A welder in thick gloves lifts a 9.3 kg tractor off a tank by this handgrip, right after welding beside it. It stands out square from one side of a 6 mm steel post and is held there alone, through a 9 mm hole. It must stand 270 N across its length and stay cool enough to hold, and spatter mustn't melt it. A bar runs under it, 42 mm below the hole's centre. The yearly number is 300.

Heat and spatter rule out common thermoplastics, and a mould wouldn't pay for 300. Phenolic laminate rod insulates, chars rather than melts, and can be turned and tapped.

The grip is 25 mm across and 117 mm long, enough for a gloved hand, and leaves 29.5 mm for the fingers above the bar. Eight flutes, 1 mm deep, keep it from turning in the glove. The free end is rounded at 11 mm, with a shallow groove before it.

A stud through the post goes into an M8 thread, 31 mm deep. With 270 N at the far end, the grip heels on the edge of its end face, 9.5 mm from the axis: 270 × 117 / 9.5 = 3.3 kN in the stud. Over 30 mm of thread that is about 4.4 MPa of shear, which suits the laminate. A short thread would load it far more.

The model, in CadQuery:

```python
"""Grip."""

import math
import cadquery as cq

GRIP_D = 25
GRIP_L = 117
GRIP_FLUTES = 8
PITCH = {3: 0.5, 4: 0.7, 5: 0.8, 6: 1, 8: 1.25}


def tapped(size, depth):
    """A blind tapped hole, drilled three pitches deeper than its thread."""
    core, floor = (size - PITCH[size]) / 2, depth + 3 * PITCH[size]
    return (
        cq.Workplane("XZ")
        .polyline([(0, 0), (size / 2, 0), (size / 2, depth), (core, depth), (core, floor), (0, floor + 0.6 * core)])
        .close()
        .revolve(360, (0, 0, 0), (0, 1, 0))
    )


r, neck = GRIP_D / 2, GRIP_L - 15

body = (
    cq.Workplane("XZ")
    .lineTo(r - 3, 0)
    .tangentArcPoint((r, 3), relative=False)
    .lineTo(r, neck - 1)
    .lineTo(r - 1, neck - 1)
    .lineTo(r - 1, neck + 1)
    .lineTo(r, neck + 1)
    .lineTo(r, GRIP_L - 11)
    .tangentArcPoint((r - 11, GRIP_L), relative=False)
    .lineTo(0, GRIP_L)
    .close()
    .revolve(360, (0, 0, 0), (0, 1, 0))
)

flute = (
    cq.Workplane("XZ")
    .moveTo(0, 5)
    .threePointArc((3 * math.sqrt(0.5), 8 - 3 * math.sqrt(0.5)), (3, 8))
    .lineTo(3, neck - 4)
    .tangentArcPoint((0, neck - 1), relative=False)
    .close()
    .revolve(360, (0, 0, 0), (0, 1, 0))
    .val()
)
flutes = (
    cq.Workplane("XY")
    .polarArray(r + 2, 180 / GRIP_FLUTES, 360, GRIP_FLUTES)
    .eachpoint(lambda loc: flute.moved(loc))
)

grip = body.cut(flutes).cut(tapped(8, 31))

result = grip
```
